Outer body of a robotic mower: coloured, unpainted, always outdoors, 20,000 a year. x runs forward from the drive axle, z up from the ground.

The neighbours are fixed from below with 3.5 mm screws, at these (x,y,z):
- bumper, under a seam falling forward from z 185: (338,0,157), (305,±76,164), (235,±103,177), (135,±127,184)
- console, filling an opening from x -90 to 315, 201 wide: (288,±44,173), (235,±68,185), (120,±104,197), (2,±98,197), (-76,±95,197)
- sockets of the rubber posts: (209,±90,186), (171,±90,186), (-23,±98,196), (-61,±98,196)
- rear trim: (-119,±22,133.5), (-119,±62,133.5)

The wheels are 204 mm across, with axle at z 102, and stand from y 139 to 170. On a bump the body shifts 7 mm lengthwise and 3 mm sideways. People will lift the mower by it, 95 N. Stay within 390 mm width and 550 x 400 mm for the press.

Colour that lasts in the sun without paint leads to ASA. One moulding with a 3 mm wall, about 490 x 348 mm, fits the press.

The form follows what lies beneath: a raised cabin in the middle, and fenders that are barrels about the axle, about 7 mm clear of the lugs at the top and more ahead and behind, where the body shifts. The wheel openings' legs lean by 3.5° at least, because the mould's halves shut along them. The lower hem is 80 mm above the ground.

All 29 screws enter bosses that hang from the inside, so none shows. The bosses are 7.4 mm across at their ends. The openings for console and trim leave a 0.3 mm gap, and the bumper meets the fenders on a sloping plane through the axle. Where cabin and fenders meet, the valley is rounded outside, and the creases are rounded inside, both by 1.5 mm, to spare the corners when someone lifts the mower by its body. The wall is not even there, because the other side of each corner stays sharp: along the fenders' outer edges it is about 4.8 mm thick instead of 3 mm, which can leave sink marks in the unpainted face. Before the mould is made, those edges need a radius of 4.5 mm outside, one wall more than inside.

The model, in CadQuery:

```python
"""Shell."""

import math
import cadquery as cq

AXLE_Z = 102
CUTTER_X = 125
SKIN = 3
SEAM_GAP = 0.3
DECK = ((372, 154, 12), (347, 169, 12), (315, 182, 12), (267, 197, 10), (210, 209, 7), (161, 216, 5), (95, 221, 3.5), (30, 222.5, 3), (-45, 219.5, 2.5), (-130, 213.5, 1.5))
SEAM = ((380, 139, 8), (359, 147, 8), (315, 163, 7), (276, 173, 5), (220, 181, 3.5), (170, 184, 2), (40, 185, 1))
FLANK_FOOT = ((359, 0, 147), (350, 77, 145), (274, 113, 167), (182, 144, 179), (85, 157, 182), (10, 144, 181), (-68, 135, 181), (-98, 123, 180), (-110, 98, 178), (-110, 0, 178))
FLANK_CREASE = ((347, 0, 169), (341, 59, 167), (268, 84, 190), (179, 107, 208), (85, 121, 217), (10, 124, 218), (-66, 124, 215), (-86, 116, 214), (-94, 95, 214), (-94, 0, 214))
TAIL_FOOT = ((390, 0, 84), (390, 174, 84), (-103, 174, 84), (-115, 164, 84), (-126, 143, 84), (-132, 120, 84), (-134, 93, 84), (-134, 0, 84))
TAIL_CREASE = ((388, 0, 163), (388, 172, 163), (-89, 172, 163), (-105, 162, 163), (-121, 143, 163), (-129, 120, 163), (-132, 93, 163), (-132, 0, 163))
FENDER_ANGLES = (0, 22, 45, 68, 90, 110, 130, 150, 168)  # about the axle, from ahead over the top
FENDER = ((0, 114, 114, 114, 113, 112, 114, 122, 138, 165), (90, 114, 114, 114, 113, 112, 114, 122, 138, 165), (129, 114, 114, 114, 113, 112, 113, 119, 135, 159),
          (151, 114, 114, 114, 113, 112, 112, 116, 127, 144), (165, 114, 114, 114, 113, 112, 111, 113, 118, 127), (180, 114, 114, 114, 113, 112, 110, 108, 106, 107))  # y, then radii
ARCH = ((126, 54), (110, 60), (103.5, 76), (100, 104), (96, 131), (86, 155), (72, 172), (47, 191), (20, 200), (-15, 201), (-45, 189), (-67, 171), (-85, 138), (-92, 104), (-95, 85), (-98, 80))  # x, z
FENDER_SPLIT = 44  # shell and bumper meet on a plane through the axle
SHELL_HEM, BUMPER_HEM = 80, 54
TRIM_TOP = ((0, 135.5), (70, 135.5), (79, 133.5), (85, 127.5), (93, 116), (127, 116), (137, 113), (143, 105), (157, 80))  # y, z
TRIM_NOTCH = 4  # the corner between its middle and its wings
CONSOLE = ((315, 0), (315, 20), (311, 26), (290, 33), (268, 41), (246, 52), (218, 66), (179, 81), (135, 92), (90, 98), (45, 100.5), (29, 98), (7, 89), (-12, 86), (-74, 85.5), (-86, 81), (-90.5, 70), (-90.5, 0))
PANEL = 2.5  # wall of console and lids
WELL_Z = 200
STOP_TOP = 240
BOSS_D = 7.4
PILOT_D = 2.8
BUMPER_SCREWS = ((338, 0), (305, 76), (305, -76), (235, 103), (235, -103), (135, 127), (135, -127))
CONSOLE_EARS = ((288, 44, 70), (235, 68, 65), (120, 104, 80), (2, 98, 105), (-76, 95, 92))  # x, y, outward heading
EAR_DROP = 16
TRIM_SCREWS, TRIM_TAB_Z = ((-119, 22), (-119, -22), (-119, 62), (-119, -62)), 133.5
POSTS = ((190, 90, 153), (190, -90, 153), (-42, 98, 163), (-42, -98, 163))  # x, y, height of the foot
POST_LENGTH = 30
SOCKET_T = 3
SOCKET_SPAN = 38


def tan(degrees):
    return math.tan(math.radians(degrees))


def polar(radius, degrees, x=0, y=0):
    return (x + radius * math.cos(math.radians(degrees)), y + radius * math.sin(math.radians(degrees)))


def both_sides(places):
    return [(p[0], side * p[1], *p[2:]) for p in places for side in (1, -1)]


def slopes(knots, values):
    """Slopes of a fair curve that passes through the values and never overshoots them."""
    steps = [b - a for a, b in zip(knots, knots[1:])]
    rates = [(b - a) / h for a, b, h in zip(values, values[1:], steps)]
    if len(rates) == 1:
        return rates * 2
    inner = [math.copysign(min(abs((p * k + q * h) / (h + k)), 3 * abs(p), 3 * abs(q)), p) if p * q > 0 else 0 for p, q, h, k in zip(rates, rates[1:], steps, steps[1:])]
    ends = [2 * rate - near if (2 * rate - near) * rate > 0 else 0 for rate, near in ((rates[0], inner[0]), (rates[-1], inner[-1]))]
    return [ends[0], *inner, ends[1]]


def between(rows, x):
    """The other columns of a table at x in its first."""
    knots, *columns = zip(*sorted(rows))
    k = max(0, min(len(knots) - 2, sum(x > v for v in knots) - 1))
    h = knots[k + 1] - knots[k]
    t = (x - knots[k]) / h
    return [(1 + 2 * t) * (1 - t) ** 2 * c[k] + t * (1 - t) ** 2 * h * m[k] + t * t * (3 - 2 * t) * c[k + 1] + t * t * (t - 1) * h * m[k + 1] for c, m in ((c, slopes(knots, c)) for c in columns)]


def fair(points, pace=None):
    """A fair run of edges through points; pace: points whose spacing it is to keep step with."""
    points, pace = [cq.Vector(p) for p in points], [cq.Vector(p) for p in pace or points]
    knots = [sum((b - a).Length for a, b in zip(pace[:k], pace[1:])) for k in range(len(pace))]
    ways = [cq.Vector(m) for m in zip(*(slopes(knots, c) for c in zip(*(p.toTuple() for p in points))))]
    thirds = [(b - a) / 3 for a, b in zip(knots, knots[1:])]
    return [cq.Edge.makeBezier([a, a + p * h, b - q * h, b]) for a, b, p, q, h in zip(points, points[1:], ways, ways[1:], thirds)]


def closed(edges, *corners):
    """The run of edges, closed by straight lines through the corners."""
    run = [edges[-1].endPoint(), *map(cq.Vector, corners), edges[0].startPoint()]
    return cq.Wire.assembleEdges([*edges, *(cq.Edge.makeLine(a, b) for a, b in zip(run, run[1:]))])


def ring(half, creases, pace):
    """A closed wire, symmetric about the centre line, with a corner at each station in creases."""
    def runs(points):
        flip = lambda run: [cq.Vector(p.x, -p.y, p.z) for p in reversed(run)]
        sides = [points[a:b + 1] for a, b in zip(creases, creases[1:])]
        return [flip(points[1:creases[0] + 1]) + points[:creases[0] + 1], *sides, points[creases[-1]:] + flip(points[creases[-1]:-1]), *map(flip, reversed(sides))]
    return cq.Wire.assembleEdges([edge for run, step in zip(runs([cq.Vector(p) for p in half]), runs([cq.Vector(p) for p in pace])) for edge in fair(run, step)])


def sunk(rings, creases, depth):
    """The rings, each station moved inward by depth from every face that meets there."""
    rings, out = [[cq.Vector(p) for p in r] for r in rings], []
    for j, half in enumerate(rings):
        line = [cq.Vector(half[1].x, -half[1].y, half[1].z), *half, cq.Vector(half[-2].x, -half[-2].y, half[-2].z)]
        out.append([])
        for i, p in enumerate(half):
            back, on = p - line[i], line[i + 2] - p
            ways = [back, on] if i in creases else [back.normalized() * on.Length + on.normalized() * back.Length]
            normals = [way.cross(rings[k + 1][i] - rings[k][i]).normalized() for way in ways for k in (j - 1, j) if 0 <= k < len(rings) - 1]
            shift = cq.Vector(0, 0, 0)
            for n in normals * 12:
                shift = shift - n * (shift.dot(n) + depth)
            out[-1].append(p + shift)
    return out


def hull(rings, creases, inset=0, reach=(0, 0)):
    """A solid ruled through rings, lowest first; it runs on by reach past the first and the last, and is capped level."""
    laid = sunk(rings, creases, inset)
    for k, other, more in ((0, 1, reach[0]), (-1, -2, reach[1])):
        laid[k] = [p + (p - q).normalized() * more for p, q in zip(laid[k], laid[other])]
    low, high = min(p.z for p in laid[0]) - 60 - inset, max(p.z for p in laid[-1]) + 10 + inset
    laid = [[cq.Vector(p.x, p.y, low) for p in laid[0]], *laid, [cq.Vector(p.x, p.y, high) for p in laid[-1]]]
    return cq.Solid.makeLoft([ring(half, creases, rings[0]) for half in laid], True)


def height(rows, x, y=0):
    z, drop = between(rows, x)
    return z - drop * (y / 100) ** 2


def crown(rows, inset=0, half=200):
    """All that lies under a crowned surface."""
    sections = []
    for k in range(17):
        x = rows[-1][0] + (rows[0][0] - rows[-1][0]) * k / 16
        sink = inset * math.hypot(1, height(rows, x + 0.5) - height(rows, x - 0.5))
        edge, top = height(rows, x, half) - sink, height(rows, x) - sink
        arc = cq.Edge.makeBezier([cq.Vector(x, -half, edge), cq.Vector(x, 0, 2 * top - edge), cq.Vector(x, half, edge)])
        sections.append(closed([arc], (x, half, 20 - inset), (x, -half, 20 - inset)))
    return cq.Solid.makeLoft(sections)


def cone(x, y, z0, z1, d, draft=1):
    """A boss or core pin from its free end z0, where it is d across, to its root z1."""
    root = d + 2 * abs(z1 - z0) * tan(draft)
    plane = cq.Plane(origin=(x, y, z0), xDir=(1, 0, 0), normal=(0, 0, z1 - z0))
    return cq.Solid.makeCone(d / 2, root / 2, abs(z1 - z0)).moved(cq.Location(plane))


def pilot(x, y, mouth, floor, d=PILOT_D):
    """A cored hole for a thread-forming screw."""
    return cone(x, y, floor, mouth, d - abs(mouth - floor) * tan(0.5), 0.5)


def sharp_edges(solid, low, high, least=12, inside=False):
    """The edges between two heights at which two faces meet at an angle; inside: only the inside corners."""
    found = []
    for edge in solid.Edges():
        faces = edge.ancestors(solid, "Face").Faces()
        if len(faces) != 2:
            continue
        middle = edge.positionAt(0.5)
        a, b = (face.normalAt(middle) for face in faces)
        if not low <= middle.z <= high or math.degrees(a.getAngle(b)) <= least:
            continue
        # a step out of one face and into the other stays in the material only at an inside corner
        if not inside or solid.isInside(middle + (a - b).normalized() * 0.2):
            found.append(edge)
    return found


def fender(inset):
    """The barrel over both wheels, which runs out into the shoulder of the tail."""
    radii = lambda y: between(FENDER, abs(y))
    sections = []
    for y in range(-180, 181, 15):
        row, slope = list(zip(FENDER_ANGLES, radii(y))), [b - a for a, b in zip(radii(y - 0.5), radii(y + 0.5))]
        rise = slopes([math.radians(a) for a in FENDER_ANGLES], radii(y))
        points = [polar(r - inset * math.hypot(1, s, m / r), a, 0, AXLE_Z) for (a, r), s, m in zip(row, slope, rise)]
        edge = fair([(x, y, z) for x, z in points], [polar(100, a) for a in FENDER_ANGLES])
        sections.append(closed(edge, (points[-1][0] - 22, y, 50 - inset), (points[0][0], y, 50 - inset)))
    return cq.Solid.makeLoft(sections)


def shell_parts(inset):
    """The cabin, and the fenders with the tail."""
    flanks = hull((FLANK_FOOT, FLANK_CREASE), (1,), inset, (15, 9))
    tail = hull((TAIL_FOOT, TAIL_CREASE), (1, 2), inset, (15, 70))
    cabin = cq.Workplane(obj=flanks).intersect(crown(DECK, inset))
    wings = cq.Workplane(obj=fender(inset)).intersect(tail)
    return cabin.solids().val(), wings.solids().val()


def shell_body(inset):
    cabin, wings = shell_parts(inset)
    return cq.Workplane(obj=cabin).union(wings).solids().val()


def shell_room():
    """The hollow under the shell, rounded behind the creases of the deck, the fenders and the tail."""
    cabin, wings = shell_parts(SKIN)
    top = cq.Workplane(obj=cabin).faces(cq.selectors.NearestToPointSelector((CUTTER_X, 0, STOP_TOP)))
    cabin = cabin.fillet(SKIN / 2, top.edges().vals())
    wings = wings.fillet(SKIN / 2, sharp_edges(wings, AXLE_Z, STOP_TOP, 20))
    return cabin.fuse(wings).clean()


def arch_cut(half=220):
    """The wheel opening, and all under the hems."""
    edge = fair([(x, half, z) for x, z in ARCH])
    outline = closed(edge, (-200, half, SHELL_HEM), (-200, half, -50), (450, half, -50), (450, half, BUMPER_HEM))
    return cq.Solid.extrudeLinear(outline, [], cq.Vector(0, -2 * half, 0))


def split_cut(half=230):
    """All ahead of the plane on which shell and bumper meet in the fender."""
    x, z = polar(1, FENDER_SPLIT)
    plane = cq.Plane(origin=(0, half, AXLE_Z), xDir=(x, 0, z), normal=(0, -1, 0))
    return cq.Workplane(plane).polyline([(-300, 0), (500, 0), (500, -500), (-300, -500)]).close().extrude(2 * half)


def trim_window(grow, x0=-210, x1=-99):
    """The opening for the rear trim, swept lengthwise."""
    flip = lambda run: [(x, -y, z) for x, y, z in reversed(run)]
    half = [(x0, y + grow * (y > 0), z + grow) for y, z in TRIM_TOP]
    middle, wing = flip(half[1:TRIM_NOTCH + 1]) + half[:TRIM_NOTCH + 1], half[TRIM_NOTCH:]
    _, y, z = half[-1]
    outline = closed(fair(flip(wing)) + fair(middle) + fair(wing), (x0, y + 10, z - 20), (x0, -y - 10, z - 20))
    return cq.Solid.extrudeLinear(outline, [], cq.Vector(x1 - x0, 0, 0))


def seat_z(x, y):
    """Top of the pad on the bumper's shelf that a boss of the shell stands on."""
    return round(height(SEAM, x, y)) + 2


def ear_z(x, y):
    """Top of an ear of the console."""
    return min(round(height(DECK, x, y)) - EAR_DROP, WELL_Z - 3)


def socket_screws():
    return [(x + way * SOCKET_SPAN / 2, y, z + POST_LENGTH + SOCKET_T) for x, y, z in POSTS for way in (1, -1)]


def console_edge(inset, draft):
    """The console's outline, true to size under its deck; it widens downward by draft."""
    rises = (-40, 10)
    rings = [[(x, y, height(DECK, x, y) - PANEL + rise) for x, y in CONSOLE] for rise in rises]
    return hull([sunk(rings, (1,), inset + rise * tan(draft))[k] for k, rise in enumerate(rises)], (1,), reach=(0, 20))


hollow = shell_body(SKIN)


def ceiling(x, y, z):
    """Height of the shell's inner face above a point."""
    line = cq.Edge.makeLine(cq.Vector(x, y, z), cq.Vector(x, y, STOP_TOP + 20))
    return max(v.Z for v in line.intersect(hollow).Vertices())


ends = [(x, y, seat_z(x, y)) for x, y in BUMPER_SCREWS] + [(x, y, ear_z(x, y)) for x, y, _ in both_sides(CONSOLE_EARS)] + socket_screws() + [(x, y, TRIM_TAB_Z) for x, y in TRIM_SCREWS]
bosses = []
for x, y, z in ends:
    top = ceiling(x, y, z)
    bosses += cone(x, y, z, top + 8, BOSS_D, 0.6).cut(pilot(x, y, z - 1, top - 0.5)).Solids()

shell = cq.Workplane(obj=shell_body(0))
valley = sharp_edges(shell.val(), TAIL_CREASE[0][2], STOP_TOP, inside=True)  # the valley round the cabin
shell = (
    shell.newObject(valley).fillet(SKIN / 2)
    .cut(shell_room().cut(*bosses))
    .cut(split_cut().intersect(crown(SEAM)))
    .cut(arch_cut().cut(*bosses))
    .cut(trim_window(SEAM_GAP).cut(*bosses))
    .cut(console_edge(-SEAM_GAP, 0.6))
)

result = shell
```
